This part joins a robot's round base to the column above. Datum: middle of the base; x forward, y left, in mm.

- Below: M6 spacers at (70, ±112), (−72, ±148), (−207, ±72); 3.5 mm screws for slot covers on radius 236, at 12.5° and 40.5° either side of straight back.
- Above: uprights at (50, ±140), (−115, ±140), each with two M6 screws 20 apart in x; M6 posts at (161, ±70), (18, ±191.3), (−174.4, ±117.7).
- Electronics, fixed from above by M4 at (5, 0), (55, 0), (−6, ±68), (−94, ±68).
- A lidar head, 40 across, passes at (172, 0). A cable bush for a 44 hole sits at (95, 0).
- At least 50 cm² of further opening for cooling air.
- Surrounding cover: 500 inside diameter.
- Load: 40 kg column, and 140 N m of tipping fore and aft.
- 100 a year.

Everything meets on one level, so a flat plate does the job: a 491 mm disc, 4.5 mm clear of the cover all round.

The uprights do not stand over the spacers, and that sets the thickness. Tipping puts 140 / (2 × 0.165) = 424 N on each, and weight adds 98 N. The worst upright is 44 mm from its spacer. A strip 40 mm wide and 5 mm thick, less the spacer's 6.6 mm screw hole, then sees 520 × 44 × 6 / (33.4 × 25) = 164 N/mm², within the 190 or so that 5052-H32 yields at. At 3 mm it would be 457 N/mm².

Outline and large openings are laser-cut. The small holes are drilled, and those for the electronics tapped M4, so that no nuts are needed underneath. Five 40 mm holes give 63 cm² for air. The lidar's window is 54 mm square. The plate is powder coated black.

The model, in build123d:

```python
"""Deck."""

import math
from build123d import *

WALL = 3
BASE_R = 253
DECK_Z = 250
SLOT_END = 127
FILLER_BOSS_AT, FILLER_BOSS_R = 14, 236
DECK_T = 5
PLATE_R = 249.5
DECK_TOP = DECK_Z + DECK_T
LIDAR_X = 172
LIDAR_W = 50
DECK_VENT_D = 40
TRUNK_X = 95
TRUNK_D = 44
UNIT_EAR = 14
REAR_X, REAR_R, REAR_ARC, SIDE_R, ROLL_FLAT = 232, 218, 64, 183, 4
MAST_X = 105
SHELL_PIN_S = (138, 380)
SHELL_BOSS_DEPTH = 19
UPRIGHT_X = (50, -115)
UPRIGHT_Y = 140
SLOT_PITCH = 20
SHELF_Z = (496, 660, 838)
UNITS = {  # bought electronics: size, middle, height of the face that it stands on
    "Converter 19 V": ((74, 74, 32), (-50, 68), DECK_TOP), "Converter 12 V": ((74, 74, 32), (-50, -68), DECK_TOP), "Inertial sensor": ((36, 44, 15), (30, 0), DECK_TOP),
    "Navigation computer": ((112, 117, 52), (-35, 50), SHELF_Z[0]), "Video computer": ((110, 110, 58), (-35, 62), SHELF_Z[1]),  # their sockets lie between the uprights
    "Router": ((100, 76, 28), (-35, -80), SHELF_Z[1]), "Amplifier": ((44, 66, 22), (-130, 0), SHELF_Z[1]),
}
DECK_UNITS = [name for name, (*_, z) in UNITS.items() if z == DECK_TOP]
HEAD_PLATE_Z = 1864
HEAD_PLATE_T = 4
HEAD_PLATE_TOP = HEAD_PLATE_Z + HEAD_PLATE_T
UNITS["Video encoder"] = ((40, 56, 22), (MAST_X + 40, 0), HEAD_PLATE_TOP)
CLEAR = {3: 3.4, 4: 4.5, 5: 5.5, 6: 6.6}
UP = (Align.CENTER, Align.CENTER, Align.MIN)
CUT, SIDES, MIDDLE = Mode.SUBTRACT, (1, -1), [(0, 0)]


def sin(degrees):
    return math.sin(math.radians(degrees))


def cos(degrees):
    return math.cos(math.radians(degrees))


def arc(degrees, r=BASE_R):
    return math.radians(degrees) * r


def polar(r, *angles):
    return [(r * cos(a), r * sin(a)) for a in angles]


def pair(*spots):
    """Each spot, left and right."""
    return [(x, side * y) for x, y in spots for side in SIDES]


def four(x, y):
    return pair((x, y), (-x, y))


def about(middle, spots):
    return [(middle[0] + x, middle[1] + y) for x, y in spots]


def outline(points):
    """A face through corners (x, y) or (x, y, radius)."""
    corners, ends, edges = [Vector(*p[:2]) for p in points], [], []
    for k, (here, point) in enumerate(zip(corners, points)):
        if len(point) == 2:
            ends.append((here, here))
            edges.append(None)
            continue
        back, on = (corners[k - 1] - here).normalized(), (corners[(k + 1) % len(corners)] - here).normalized()
        half = back.get_angle(on) / 2
        reach = point[2] * cos(half) / sin(half)
        ends.append((here + back * reach, here + on * reach))
        edges.append(Edge.make_three_point_arc(ends[-1][0], here + (back + on).normalized() * point[2] * (1 / sin(half) - 1), ends[-1][1]))
    chain = [e for k, bend in enumerate(edges) for e in (Edge.make_line(ends[k - 1][1], ends[k][0]), bend) if e]
    face = Face(Wire(chain))
    return face if face.normal_at().Z > 0 else -face


def symmetric(*half):
    """The corners of the left half, and their mirror images."""
    return [*half, *((p[0], -p[1], *p[2:]) for p in reversed(half))]


def prism(face, z0, z1, mode=Mode.ADD, plane=Plane.XY):
    extrude(plane.offset(z0) * face, z1 - z0, dir=plane.z_dir, mode=mode)


def rounds(spots, d, z0, z1, mode=Mode.ADD):
    with Locations(*[(x, y, z0) for x, y in spots]):
        Cylinder(d / 2, z1 - z0, align=UP, mode=mode)


def holes(spots, d, z0, z1):
    rounds(spots, d, z0, z1, CUT)


def box_outline(length, width, r):
    return outline([(x, y, r) for x, y in symmetric((length / 2, width / 2), (-length / 2, width / 2))])


class Track:
    """The face of a bent, rolled or formed wall, seen along its bends. The wall lies on its left; s runs along it.
    A step is a length, or (radius, degrees to the left). With both_ways the steps are mirrored about s = 0."""

    def __init__(self, point, heading, steps, both_ways=True):
        self.legs = []
        for way in SIDES[: 1 + both_ways]:
            s, start = 0, (Vector(*point), heading)
            for step in steps:
                length, bend = (arc(abs(step[1]), step[0]), math.copysign(1 / step[0], step[1])) if isinstance(step, tuple) else (step, 0)
                if s or way > 0:
                    self.legs.append((*sorted((s or -length * both_ways, s + way * length)), bend, s, start))
                s, start = s + way * length, self.walk(*start, bend, way * length)
        self.legs.sort(key=lambda leg: leg[0])
        self.start, self.end = self.legs[0][0], self.legs[-1][1]

    @classmethod
    def through(cls, *points):
        """From corners (x, y, radius) between two ends (x, y)."""
        runs = [Vector(*b[:2]) - Vector(*a[:2]) for a, b in zip(points, points[1:])]
        headings = [math.degrees(math.atan2(run.Y, run.X)) for run in runs]
        steps = [runs[0].length]
        for corner, run, before, after in zip(points[1:], runs[1:], headings, headings[1:]):
            turn = (after - before + 180) % 360 - 180
            reach = corner[2] * abs(sin(turn / 2) / cos(turn / 2))
            steps[-1:] = [steps[-1] - reach, (corner[2], turn), run.length - reach]
        return cls(points[0], headings[0], steps, both_ways=False)

    @staticmethod
    def walk(point, heading, bend, length):
        turn = math.degrees(bend * length)
        chord = 2 * sin(turn / 2) / bend if bend else length
        return point + Vector(*polar(chord, heading + turn / 2)[0]), heading + turn

    def pose(self, s):
        _, _, bend, origin, start = next((leg for leg in self.legs if s <= leg[1]), self.legs[-1])
        return self.walk(*start, bend, s - origin)

    def at(self, s, depth=0):
        point, heading = self.pose(s)
        return point + Vector(*polar(depth, heading + 90)[0])

    def seat(self, s, z, depth=0):
        """A place on the wall: x along it, y up, z out of it."""
        heading = self.pose(s)[1]
        return Plane(self.at(s, depth) + Vector(0, 0, z), (cos(heading), sin(heading), 0), (sin(heading), -cos(heading), 0)).location

    def spans(self, s0, s1):
        return [(max(a, s0), min(b, s1), bend) for a, b, bend, *_ in self.legs if min(b, s1) - max(a, s0) > 1e-6]

    def edges(self, s0, s1, depth, move=lambda p: p):
        ends = [([move(self.at(s, depth)) for s in (a, (a + b) / 2, b)], bend) for a, b, bend in self.spans(s0, s1)]
        return [Edge.make_three_point_arc(*p) if bend else Edge.make_line(p[0], p[2]) for p, bend in ends]

    def band(self, s0=None, s1=None, outer=0, inner=WALL):
        """The wall's section between two depths."""
        s0, s1 = (self.start, self.end) if s0 is None else (s0, s1)
        ends = [Edge.make_line(self.at(s, outer), self.at(s, inner)) for s in (s0, s1)]
        return Face(Wire([*self.edges(s0, s1, outer), ends[1], *self.edges(s0, s1, inner)[::-1], ends[0]]))

    def area(self, s0, s1, depth=0, move=lambda p: p):
        """What lies between the wall and its chord."""
        return Face(Wire([*self.edges(s0, s1, depth, move), Edge.make_line(move(self.at(s1, depth)), move(self.at(s0, depth)))]))

    def patch(self, s, z, r=0, outer=-2, inner=WALL + 2):
        """A piece of the wall with square edges and round corners: a panel, or the tool that cuts its opening."""
        solid = Solid.extrude(Pos(0, 0, z[0]) * self.band(*s, outer, inner), (0, 0, z[1] - z[0]))
        corners = [self.at(a, (outer + inner) / 2) + Vector(0, 0, b) for a in s for b in z]
        return solid.fillet(r, [solid.edges().sort_by_distance(c)[0] for c in corners]) if r else solid

    def trim(self, s0, s1, edge, far):
        """Tools that take the wall away from the height edge(s) to far, and leave a square edge as the laser does."""
        def section(s):
            return Wire.make_polygon([self.at(s, depth) + Vector(0, 0, z) for depth, z in ((-1, edge(s)), (WALL + 1, edge(s)), (WALL + 1, far), (-1, far))])
        counts = [(a, b, 4 + round(math.degrees(abs(bend) * (b - a)) / 8) if bend else 1) for a, b, bend in self.spans(s0, s1)]
        return [Solid.make_loft([section(a + (b - a) * k / n) for k in range(n + 1)]) for a, b, n in counts]


BODY = Track((-REAR_X, 0), -90, [(REAR_R, REAR_ARC), ROLL_FLAT, (SIDE_R, 100)])


def shell_spots(*along):
    return [tuple(BODY.at(side * s, SHELL_BOSS_DEPTH))[:2] for s in along for side in SIDES]


def unit_bolts(*names):
    """A unit on the deck has two ears, which are screwed from above. The others are held from below by four M4 screws, a small one by two."""
    def spots(name, x, y, _):
        return [(side * (x + UNIT_EAR) / 2, 0) for side in SIDES] if name in DECK_UNITS else four(x / 2 - 10, y / 2 - 10) if x > 50 else pair((0, y / 2 - 10))
    return [spot for name in names for spot in about(UNITS[name][1], spots(name, *UNITS[name][0]))]


POSTS = pair((70, 112), (-72, 148), (-207, 72))
DECK_VENTS = pair((125, 130), (-35, 185)) + [(-165, 0)]  # the column's air comes in through the lidar's slot and these
FILLERS = [180 + side * (180 - SLOT_END) / 2 for side in SIDES]
FILLER_BOSSES = polar(FILLER_BOSS_R, *[a + side * FILLER_BOSS_AT for a in FILLERS for side in SIDES])
UPRIGHTS = pair(*[(x, UPRIGHT_Y) for x in UPRIGHT_X])
UPRIGHT_BOLTS = [(x + side * SLOT_PITCH / 2, y) for x, y in UPRIGHTS for side in SIDES]
FORMER_BOLTS = pair((161, 70))
TOP_POSTS = shell_spots(*SHELL_PIN_S) + FORMER_BOLTS

with BuildPart() as deck:
    rounds(MIDDLE, 2 * (PLATE_R - 4), 0, DECK_T)
    prism(Pos(LIDAR_X, 0) * box_outline(LIDAR_W + 4, LIDAR_W + 4, 3), 0, DECK_T, CUT)
    holes([(TRUNK_X, 0)], TRUNK_D, 0, DECK_T)
    holes(DECK_VENTS, DECK_VENT_D, 0, DECK_T)
    holes(POSTS + UPRIGHT_BOLTS + TOP_POSTS, CLEAR[6], 0, DECK_T)
    holes(FILLER_BOSSES, CLEAR[4], 0, DECK_T)
    holes(unit_bolts(*DECK_UNITS), 4, 0, DECK_T)

result = deck.part
```
